We need the piece that closes the thrust loop at the back of a drill-driven sealant gun. Two M6 tie rods, 31 mm to each side of the plunger rod, end here under cap nuts. From the front, a steel guide pushes back on it with up to 5.6 kN in a stall. The guide is 11 mm high, and its beams reach out 24.5 mm to each side, where they bear when the plate bends. The plunger rod passes through the middle and must not touch; it is 10 mm across, with flats 7 mm apart above and below. The piece is exposed to weather and site dust. Production is 20,000 a year.

Each tie rod takes half the thrust, 2.8 kN, at a lever of 6.5 mm from the end of the guide's beam. That makes 18.2 Nm in the middle, where the rod hole weakens the plate.

The bar is 4 mm thick, 16 mm high and 78 mm long. Beside the 8 mm high hole, 8 mm of height is left, with a section modulus of 21.3 mm³. The stress there is 850 MPa in a stall. Soft steel would bend, so it is C45, hardened after blanking and tempered to 35 to 39 HRC, where it yields above 900 MPa. Left harder, it could snap. It is then zinc plated, and baked at 200 °C straight afterwards, since hydrogen from the plating bath can crack steel this hard.

Piercing and blanking suit this number and ask for webs no narrower than the plate is thick. The 16 mm height gives exactly 4 mm above and below the rod hole, and 4.8 mm round the 6.4 mm tie rod holes. The rod hole is 11 x 8 mm, which leaves the rod 0.5 mm all round, and its corners are rounded to 1 mm.

The model, in CadQuery:

```python
"""Rear plate."""

import math

import cadquery as cq

TIE_X = 31
TIE_HOLE = 6.4
PLATE_T, PLATE_H = 4, 16  # the height leaves a web of one thickness above and below the rod hole
ROD_D = 10
ROD_AF = 7
TIES = [(-TIE_X, 0), (TIE_X, 0)]


def flatted(d, across):
    r, y = d / 2, across / 2
    x = math.sqrt(r**2 - y**2)
    return (
        cq.Workplane("XY")
        .moveTo(-x, -y)
        .lineTo(x, -y)
        .threePointArc((r, 0), (x, y))
        .lineTo(-x, y)
        .threePointArc((-r, 0), (-x, -y))
        .close()
    )


def rod_hole():
    """The rod passes clear through the rear plate."""
    return flatted(ROD_D + 1, ROD_AF + 1).extrude(PLATE_T).edges("|Z").fillet(1)


plate = (
    cq.Workplane("XY")
    .slot2D(2 * TIE_X + PLATE_H, PLATE_H)
    .pushPoints(TIES)
    .circle(TIE_HOLE / 2)
    .extrude(PLATE_T)
    .cut(rod_hole())
)

result = plate
```
